Design the strap that carries the cell under a small acrobatic quadcopter. Datum: the frame's centre on its underside, x sideways, y aft, z up, in mm.

- The cell is 12 wide, 7 high and 12.5 g. It lies along y under a 2 thick foam pad and is slid in and out by hand.
- On each side a frame bar, 3 wide and 1.6 thick, runs outward along x from the body's edge at x = 6.7. It ends in a round boss 4.4 across at x = 18. The strap holds on to these bars.
- Room at the bars: x up to 9, y within ±5.5, z up to 6.
- At full thrust the cell pulls down with 0.4 N (12.5 g at 32 m/s²).
- The craft lands on this part.
- 3,000 a year.

A strap that stretches can hold the cell without a buckle, so this is TPU. It is moulded, with the parting in the strap's middle plane and two slides for the eyes.

Each end has an eye of 2.7 x 1.3 mm, 0.3 mm smaller than the bar both ways, so it sits tight. To get there it passes the boss, whose outline is 12 mm round against the eye's 8 mm: a stretch of half, which TPU takes. The ends are 8 mm wide, leaving 2.65 mm of material on each side of the eye.

Below, the strap narrows to 4.2 mm and is 0.9 mm thick. Its two sides have 7.6 mm² together, so 0.4 N is nothing. The inside is 8.7 mm deep. Under the pad that leaves 6.7 mm for a 7 mm cell, and the rounded corners press on the cell's lower edges as well. Friction then keeps it from sliding out.

The part in build123d (millimetres):

```python
"""Battery loop. A soft strap under the belly; the eye in each end is stretched over the cross bar."""

from build123d import *

BOTTOM_T = 1.6
BAR_W = 3
LOOP_DROP, LOOP_T, LOOP_HALF, LOOP_R = 9.6, 0.9, 8.3, 7
LOOP_W, LOOP_END_W, LOOP_RISE = 4.2, 8, 3.2  # the eyes in its ends
SOFT_GRIP = 0.3  # by which each seat in TPU is smaller than what it holds


def both_sides(half):
    """The corners of a half outline, followed by their images across the centre line."""
    return half + [(-x, *rest) for x, *rest in reversed(half) if x]


def rounded(corners):
    """A polygon with a radius at each corner."""
    with BuildSketch() as shape:
        with BuildLine():
            Polyline([(x, y) for x, y, _ in corners], close=True)
        make_face()
        for x, y, radius in corners:
            if radius:
                fillet(shape.vertices().sort_by_distance((x, y, 0))[0], radius)
    face = shape.face()
    return face if face.normal_at().Z > 0 else -face


with BuildPart() as loop:
    with BuildSketch(Plane.XZ):
        for inset, mode in ((0, Mode.ADD), (LOOP_T, Mode.SUBTRACT)):
            add(rounded(both_sides([(LOOP_HALF - inset, inset - LOOP_DROP, LOOP_R - inset), (LOOP_HALF - inset, LOOP_RISE, 0)])), mode=mode)
    extrude(amount=LOOP_END_W / 2, both=True)
    with BuildSketch(Plane.YZ):
        add(rounded(both_sides([(LOOP_W / 2, -LOOP_DROP - 1, 0), (LOOP_W / 2, -6.5, 3), (LOOP_END_W / 2, -1.5, 3), (LOOP_END_W / 2, LOOP_RISE, 1.5)])))
        with Locations((0, BOTTOM_T / 2)):
            Rectangle(BAR_W - SOFT_GRIP, BOTTOM_T - SOFT_GRIP, mode=Mode.SUBTRACT)
    extrude(amount=LOOP_HALF + 1, both=True, mode=Mode.INTERSECT)

result = loop.part
```
